- Holds the gearbox of a satellite dish motor on a roof mast, and lets the installer set and lock its tilt.
- Datum: the horizontal pivot axis, x away from the mast, z up.
- Gearbox: 98 mm over its side faces, with an M8 bolt each side on the pivot. A second M8 pair, 89 mm from the pivot, travels from 98 to 33 degrees below the x axis. It clamps on oval pads, 22 × 13 mm, long axis toward the pivot.
- The gearbox's rear swings to 26 mm behind the pivot.
- Masts: upright, round, 35 to 65 mm, held by two M8 U-bolts with legs 84 mm apart and a 6 mm inner bend radius.
- Loads: 85 N m about the pivot, 102 N m about the mast, 7.5 kN clamp force a bolt.
- Tilt must be readable in 5 degree steps.
- Ten years outdoors; 30,000 a year.

One piece has to reach both sides of the gearbox and grip the mast, so it is a channel folded from 3 mm S355. A progressive die suits 30,000 a year, and powder coat keeps the rust off.

The cheeks stand 98 mm apart inside, drawn as the bolts clamp them. That leaves the 98 mm gearbox no room to slip in, and the coat takes up to 0.2 mm more, so they are folded to between 98.5 and 99 mm at the bends, measured over the coat. From there they may open to 102 mm at the front edges, but not close: half a degree of springback moves an edge 115 mm from its bend by 1 mm. The bolts then draw them in. Each cheek has a pivot hole and a 9 mm arc slot at 89 mm radius. There, two bolts at 7.5 kN hold 2 × 7,500 × 0.15 × 0.089 = 200 N m by friction, against the 85 asked. Ticks 0.2 mm deep beside the slots mark every 5 degrees, and the tilt is read at the lock bolt's middle. Plain ticks would have to be counted, up to 14 of them, so upright figures 4 mm high, as deep as the ticks, stand inside every second one. From the web's end they run from elevation 20 to 80 on one cheek, and from latitude 70 to 10 on the other.

Two ridges, about 12 mm proud of the web, touch the mast on two lines. The smallest mast just clears the flat between them. The web's inner face is 28 mm behind the pivot, 2 mm clear of the gearbox.

The four 10 mm U-bolt holes sit 80 mm apart in height. They run into the cheeks' bends, so they are drilled after folding. The U-bolts' bends seat on the holes' inner edges.

The part in CadQuery (millimetres):

```python
"""Bracket."""

import math
import cadquery as cq


def sin(a):
    return math.sin(math.radians(a))


def cos(a):
    return math.cos(math.radians(a))


def tan(a):
    return math.tan(math.radians(a))


def polar(r, a, centre=(0, 0)):
    return (centre[0] + r * cos(a), centre[1] + r * sin(a))


MAST_D = 44
PIVOT_X = 55.5
TILT_RANGE = (-20, 45)  # 65 degrees of slot: elevations of 20 to 85
SHEET, SHEET_R = 3, 4.5
BRACKET_HALF, WEB_X = 52, -31  # the cheeks are drawn as the bolts clamp them, 98 apart inside; they are folded to 98.5 to 99 over the coat
CHEEK_TOP, CHEEK_BOTTOM = 8.5, -102
CHEEK = [(48, CHEEK_BOTTOM, 8), (86, -71, 20), (89, -44, 15), (12, CHEEK_TOP, 10)]  # corners: x, z, radius
RIDGE_V, RIDGE_H, RIDGE_BACK, WING_STEP = 48, 15.8, 52, 2.3  # two ridges of the web seat masts of 35 to 65 mm clear of the flat between them
RIDGE_Y = (MAST_D / 2 / cos(RIDGE_V) - PIVOT_X - WEB_X) / tan(RIDGE_V) + SHEET / 2 * tan(RIDGE_V / 2)
WING_X = WEB_X - WING_STEP  # the flats outside the ridges
PIVOT_HOLE, SLOT_R, SLOT_W, LOCK_ANGLE = 8.4, 89, 9, -78
SLOT_ENDS = [LOCK_ANGLE + a for a in TILT_RANGE]
TICK_R, TICK_L, TICK_W, TICK_DEEP, TICK_STEP = 75, 5, 0.8, 0.2, 5
ELEVATION = 40  # with the lock bolts at LOCK_ANGLE; the latitude is 90 less the elevation
FIGURE_R, FIGURE_W, FIGURE_H, FIGURE_LINE, FIGURE_PITCH = 68, 2.4, 4, 0.6, 3.2
STROKES = ["ab ef ae bf", "bf", "ab bd cd ce ef", "ab cd ef bf", "ac cd bf", "ab ac cd df ef", "ab ae cd df ef", "ab bf", "ab cd ef ae bf", "ab cd ef ac bf"]  # of the figures 0 to 9; a and b are the top corners, c and d the middle, e and f the bottom
U_LEVELS = (-11, -91)
U_HOLE, U_HOLE_Y = 10, 41.8  # the U-bolt's bends seat on the holes' inner edges, close to its legs


def folded(path, thickness, radius):
    """The section of a sheet bent along that middle line, closed across the tips of the cheeks."""
    tip = max(x for x, y in path)
    middle = cq.Wire.makePolygon([cq.Vector(x, y, 0) for x, y in path], close=True)
    bends = [v for v in middle.Vertices() if v.Center().x < tip - 1]
    middle = middle.fillet2D(radius + thickness / 2, bends)
    return cq.Face.makeFromWires(middle.offset2D(thickness / 2)[0], middle.offset2D(-thickness / 2))


def bracket_path():
    """The sheet's middle line, from the middle of the web to the tip of a cheek."""
    x, wing, y = WEB_X + SHEET / 2, WING_X + SHEET / 2, BRACKET_HALF - SHEET / 2
    crest = RIDGE_Y + RIDGE_H / tan(RIDGE_V)
    return [(x, RIDGE_Y), (x - RIDGE_H, crest), (wing, crest + (RIDGE_H - WING_STEP) / tan(RIDGE_BACK)), (wing, y), (100, y)]


def scale_angles():
    return range(SLOT_ENDS[0], SLOT_ENDS[1] + 1, TICK_STEP)


def number(sketch, value, x, y):
    """Two upright figures of straight strokes, about that place."""
    wide, high = FIGURE_W - FIGURE_LINE, FIGURE_H - FIGURE_LINE
    corners = {c: ((k % 2 - 0.5) * wide, (1 - k // 2) * high / 2) for k, c in enumerate("abcdef")}
    for k, figure in enumerate(str(value)):
        middle = x + (k - 0.5) * FIGURE_PITCH
        for start, end in STROKES[int(figure)].split():
            (x1, y1), (x2, y2) = corners[start], corners[end]
            sketch.push([(middle + (x1 + x2) / 2, y + (y1 + y2) / 2)])
            sketch.rect(abs(x2 - x1) + FIGURE_LINE, abs(y2 - y1) + FIGURE_LINE).reset()


half = bracket_path()
section = folded([(x, -y) for x, y in half[::-1]] + half, SHEET, SHEET_R)
sheet = cq.Solid.extrudeLinear(
    section.moved(cq.Location(cq.Vector(0, 0, CHEEK_BOTTOM))), cq.Vector(0, 0, CHEEK_TOP - CHEEK_BOTTOM)
)

cheeks = (
    cq.Workplane("XZ")
    .polyline([(-60, CHEEK_BOTTOM), *[(x, z) for x, z, r in CHEEK], (-60, CHEEK_TOP)])
    .close()
    .extrude(60, both=True)
)
for x, z, r in CHEEK:
    cheeks = cheeks.edges("|Y").edges(cq.selectors.NearestToPointSelector((x, 0, z))).fillet(r)
bracket = cq.Workplane(obj=sheet).intersect(cheeks)

first, last = SLOT_ENDS
inner, outer = SLOT_R - SLOT_W / 2, SLOT_R + SLOT_W / 2
pivot_and_slot = (
    cq.Workplane("XZ")
    .circle(PIVOT_HOLE / 2)
    .moveTo(*polar(outer, first))
    .threePointArc(polar(outer, (first + last) / 2), polar(outer, last))
    .threePointArc(polar(SLOT_W / 2, last + 90, polar(SLOT_R, last)), polar(inner, last))
    .threePointArc(polar(inner, (first + last) / 2), polar(inner, first))
    .threePointArc(polar(SLOT_W / 2, first - 90, polar(SLOT_R, first)), polar(outer, first))
    .close()
    .extrude(60, both=True)
)
bracket = bracket.cut(pivot_and_slot)

for side in (-1, 1):
    # The same ticks on both cheeks
    ticks = (
        cq.Workplane("XZ", origin=(0, -side * BRACKET_HALF, 0))
        .polarArray(TICK_R, SLOT_ENDS[0], TICK_STEP, len(scale_angles()), fill=False)
        .rect(TICK_L, TICK_W)
        .extrude(TICK_DEEP, both=True)
    )
    bracket = bracket.cut(ticks)
    # Elevation figures on one cheek, latitude figures on the other, each drawn as seen from outside
    figures = cq.Sketch()
    for a in scale_angles()[::2]:
        elevation = ELEVATION + a - LOCK_ANGLE
        x, z = polar(FIGURE_R, a)
        number(figures, elevation if side > 0 else 90 - elevation, side * x, z)
    engraving = (
        cq.Workplane(cq.Plane((0, -side * BRACKET_HALF, 0), (side, 0, 0), (0, -side, 0)))
        .placeSketch(figures.clean())
        .extrude(TICK_DEEP, both=True)
    )
    bracket = bracket.cut(engraving)

u_holes = (
    cq.Workplane("YZ", origin=(WING_X, 0, 0))
    .pushPoints([(side * U_HOLE_Y, z) for side in (-1, 1) for z in U_LEVELS])
    .circle(U_HOLE / 2)
    .extrude(2 * SHEET, both=True)
)
bracket = bracket.cut(u_holes)

result = bracket
```
